Below the hinge of an outdoor drop-out fuse cutout, one part carries 100 A to the load connector and also stops the fuseholder softly when it falls open. From the M10 frame bolt and the face of a seat in the hinge's underside: the seat is 33 mm wide and 1.5 mm deep and runs out 12 mm behind the bolt, a 23 mm spring washer and nut clamp from below, and the connector faces rearward on a carriage bolt with a 10.1 mm square neck, 30 mm down, where the conductor pulls rearward with 200 N. At the end of its swing the falling holder is nearly upright, 32 mm round, with its axis 8 mm ahead of the bolt, and must be caught between 56 and 60 mm down by a tab, 10 mm wide, that reaches 11.5 mm behind the bolt; the yearly number is 100,000.

The part must conduct and also spring, so it is hard phosphor bronze strip, 32 × 3.42 mm, die formed into a C and tinned. Between hinge and connector it carries 100 / 109 = 0.9 A/mm².

- **Foot:** it lies in the hinge's seat with 0.5 mm to spare on each side, so it cannot turn.
- **Bends:** 7 mm inside, two thicknesses, as hard bronze needs. The first begins 12 mm behind the bolt, just clear of the 23 mm washer. This puts the upright's front face at 19 mm.
- **Upright:** it hangs free below the foot, so it gives when the holder strikes its lower end. The conductor's pull stresses it to 200 × 28.3 / 62.4 = 91 MPa.
- **Tail:** it turns forward under the hinge, 60 mm down. A notch about 7 mm deep catches the tab at its root, and its sloping sides lead the tab to the middle and clear the round holder.
- **Holes:** a 10.6 mm square one holds the connector bolt; there is a spare 4.5 mm hole below it.

The part in CadQuery (millimetres):

```python
"""Lower terminal. Its tail is the spring buffer for the falling fuseholder."""

import cadquery as cq

BOLT_X, BOLT_HOLE = 60, 11  # M10
SQUARE_HOLE = 10.6
PIVOT = cq.Vector(118, 0, 27.5)
HINGE_TOP = 41.5
PLATE_T = 9
HINGE_Z = PIVOT.z + HINGE_TOP
BRACKET_T = 4.76
TERMINAL_T = 3.42
TERMINAL_W = 32
LOWER_X = 41
LOWER_R = 7  # the lower terminal is hard bronze, which needs wider bends
CRADLE = [(-11.5, 6, 6), (-3, 14, 2.5), (-7, 18, 0), (3, 18, 0)]  # a notch in its tail passes the tube's end and catches the ferrule's tab
LOWER_STUD_Z = 30
SPARE_HOLE = 4.5
SPARE_BELOW = 14
CORNER = 3
LOWER_UPRIGHT = LOWER_X - BOLT_X - TERMINAL_T / 2
FOOT_Z = HINGE_Z - PLATE_T

OUTSIDE = LOWER_UPRIGHT - TERMINAL_T / 2
INSIDE = LOWER_UPRIGHT + TERMINAL_T / 2


def prism(half_plan, z0, z1):
    """An upright prism on a plan that is symmetric about y = 0."""
    plan = [(x, y) for x, y, r in half_plan] + [(x, -y) for x, y, r in half_plan[::-1]]
    block = cq.Workplane("XY", origin=(0, 0, z0)).polyline(plan).close().extrude(z1 - z0)
    for x, y, r in half_plan:
        if r:
            block = block.edges("|Z").filter(lambda e: abs(e.Center().x - x) < 0.1).fillet(r)
    return block


def square_punch(origin, size=SQUARE_HOLE):
    """The hole for a carriage bolt's neck."""
    return (
        cq.Workplane("YZ", origin=origin)
        .rect(size, size)
        .extrude(BRACKET_T + 1, both=True)
        .edges("|X")
        .fillet(1)
    )


strap = (
    cq.Workplane("XZ")
    .polyline([
        (12, 0),
        (OUTSIDE, 0),
        (OUTSIDE, -FOOT_Z),
        (0, -FOOT_Z),
        (0, TERMINAL_T - FOOT_Z),
        (INSIDE, TERMINAL_T - FOOT_Z),
        (INSIDE, -TERMINAL_T),
        (12, -TERMINAL_T),
    ])
    .close()
    .extrude(TERMINAL_W / 2, both=True)
)
strap = strap.edges("|Y").filter(lambda e: abs(e.Center().x - INSIDE) < 0.1).fillet(LOWER_R)
strap = strap.edges("|Y and <X").fillet(LOWER_R + TERMINAL_T)
strap = strap.edges("|Z and >X").fillet(CORNER)

stud_z = LOWER_STUD_Z - FOOT_Z
spare_hole = (
    cq.Workplane("YZ", origin=(LOWER_UPRIGHT, 0, stud_z - SPARE_BELOW))
    .circle(SPARE_HOLE / 2)
    .extrude(TERMINAL_T, both=True)
)
bolt_hole = cq.Workplane("XY").circle(BOLT_HOLE / 2).extrude(2 * TERMINAL_T, both=True)

result = (
    strap
    .cut(square_punch((LOWER_UPRIGHT, 0, stud_z)))
    .cut(spare_hole)
    .cut(bolt_hole)
    .cut(prism(CRADLE, -FOOT_Z - 1, 2 * TERMINAL_T - FOOT_Z))
)
```
